This is the output shaft of a gear motor that turns a 38 g toy rotor at 140 rpm. Datum: on the axis, 0.05 above the case's top face, z up.

- Driven by an acetal pinion: module 0.4, 10 teeth, shift +0.3, pressure angle 20 degrees, 8.2 mm away, z -6.2 to -3.0.
- That pinion's own wheel, tip radius 6.46, turns at z -8.6 to -6.2 and comes within 1.74 mm of the axis.
- Upper bearing: a 5.65 hole in the case wall, z -1.55 to -0.05.
- Lower bearing: a 2.95 hole in acetal, z -13.1 to -8.8, closed below by a ring round a 1.4 hole.
- A pressed-on hub starts at z 0.5. Its hole is 4.96 across with flats 3.7 apart, up to z 8. The hub is acetal, and a slit 1.2 wide, parallel to the flats, splits it over the same height into two jaws. A child pulls it off and pushes it on by hand.
- Stall torque: 70 N mm.
- Quantity: 20,000 a year.

Gear, journals and drive end are moulded in one piece, so nothing can slip between them. Nylon runs well against the acetal pinion and lower bearing.

The distance of 8.2 gives 31 teeth. The wheel is 2.4 wide and lies inside the pinion's length. Below it the shaft narrows to 2.8, since the neighbouring wheel passes 1.74 from the axis; that leaves 0.34 mm. An 8 mm collar above the wheel stops 0.15 under the case wall and keeps the shaft in. The upper journal is 5.5.

The hub should hold, yet come off by hand. Only the first 2.5 mm of the flats is 3.8 wide, 0.1 tighter than the hub, whose two jaws spring apart over it. Above that they are 3.65 and slide in freely.

A hole of 1.8 from the top cores the thick middle against sinking. Taken as a 3.65 mm round with that hole, the drive end sees about 8 MPa at stall. The gate is recessed in the foot's end.

The model, in CadQuery:

```python
"""Rotor shaft."""

import math
import cadquery as cq

PLAY = 0.05  # from z = 0 down to the case's top face; also the play of the upper flats in the hub
EDGE = 0.3  # chamfer on the drive end, and lead-in on the foot
DRAFT = 0.6  # degrees
WALL = 1.5
FIT = 0.1  # off the drive end's diameter, above the band that grips
PRESSURE_ANGLE = 20
BACKLASH = 0.06  # off each tooth, in modules
SHIFT = 0.3  # on the pinions; the wheels take it back
ADDENDUM, DEDENDUM = 0.95, 1.2
END_FLOAT = 0.15  # between the collar and the case wall
DIMPLE = (1.4, 0.4)  # wide and deep: the gate's pip stays below the running face
COARSE = 0.4
ROTOR_STAGE, ROTOR_STAGES = (COARSE, 10, 31), 4
GEAR_Z = -14.4
GEAR_STEP = 2.9
GEAR_WIDE = 2.4
SHAFT_D, SHAFT_END, SHAFT_FLATS, SHAFT_COLLAR, SHAFT_BORE, SHAFT_TOP = 5.5, 5, 3.8, 8, 1.8, 7
SHAFT_FOOT_D, SHAFT_FOOT_Z = 2.8, -13
COUPLING_Z = 0.5
JAW_BAND = 2.5
JAW_GRIP = 0.1


def boss(d, z):
    """A round between the heights z."""
    return cq.Workplane("XY", origin=(0, 0, z[0])).circle(d / 2).extrude(z[1] - z[0])


def flatted(d, flats, z):
    """A round with two flats that look along y."""
    x, y = math.sqrt(d**2 - flats**2) / 2, flats / 2
    return (
        cq.Workplane("XY", origin=(0, 0, z[0]))
        .moveTo(x, -y)
        .threePointArc((d / 2, 0), (x, y))
        .lineTo(-x, y)
        .threePointArc((-d / 2, 0), (-x, -y))
        .close()
        .extrude(z[1] - z[0])
    )


def teeth(module, count, shift, z):
    """An involute gear between the heights z, with a tooth on +x."""
    alpha = math.radians(PRESSURE_ANGLE)
    pitch = module * count / 2
    base, tip, root = pitch * math.cos(alpha), pitch + module * (ADDENDUM + shift), pitch - module * (DEDENDUM - shift)
    involute = lambda a: math.tan(a) - a
    half = lambda r: (math.pi / 2 + 2 * shift * math.tan(alpha) - BACKLASH) / count + involute(alpha) - involute(math.acos(min(base / r, 1)))
    polar = lambda r, a: (r * math.cos(a), r * math.sin(a))
    step, middle = 2 * math.pi / count, (root + tip) / 2
    outline = cq.Workplane("XY", origin=(0, 0, z[0])).moveTo(*polar(root, -half(root)))
    for k in range(count):
        a = k * step
        if k > 0:
            outline = outline.lineTo(*polar(root, a - half(root)))
        outline = (
            outline.threePointArc(polar(middle, a - half(middle)), polar(tip, a - half(tip)))
            .lineTo(*polar(tip, a + half(tip)))
            .threePointArc(polar(middle, a + half(middle)), polar(root, a + half(root)))
        )
    return outline.close().extrude(z[1] - z[0])


wheel = GEAR_Z + (ROTOR_STAGES - 1) * GEAR_STEP  # the last is the output shaft
collar = -PLAY - WALL - END_FLOAT

drive = (
    flatted(SHAFT_END - FIT, SHAFT_FLATS - JAW_GRIP - PLAY, (COUPLING_Z + JAW_BAND, SHAFT_TOP))
    .faces(">Z")
    .edges()
    .chamfer(EDGE)
)
foot = (
    boss(SHAFT_FOOT_D, (SHAFT_FOOT_Z, wheel))
    .faces("<Z")
    .edges()
    .chamfer(EDGE)
    .faces("<Z")
    .workplane()
    .hole(DIMPLE[0], DIMPLE[1])
)

deep = SHAFT_TOP - (wheel + GEAR_WIDE / 2)
bore = cq.Solid.makeCone(
    SHAFT_BORE / 2,
    SHAFT_BORE / 2 - deep * math.tan(math.radians(DRAFT)),
    deep,
    cq.Vector(0, 0, SHAFT_TOP),
    cq.Vector(0, 0, -1),
)

result = (
    flatted(SHAFT_END, SHAFT_FLATS, (COUPLING_Z, COUPLING_Z + JAW_BAND))
    .union(drive)
    .union(boss(SHAFT_D, (collar, COUPLING_Z)))
    .union(boss(SHAFT_COLLAR, (wheel + GEAR_WIDE, collar)))
    .union(teeth(ROTOR_STAGE[0], ROTOR_STAGE[2], -SHIFT, (wheel, wheel + GEAR_WIDE)))
    .union(foot)
    .cut(cq.Workplane(obj=bore))
)
```
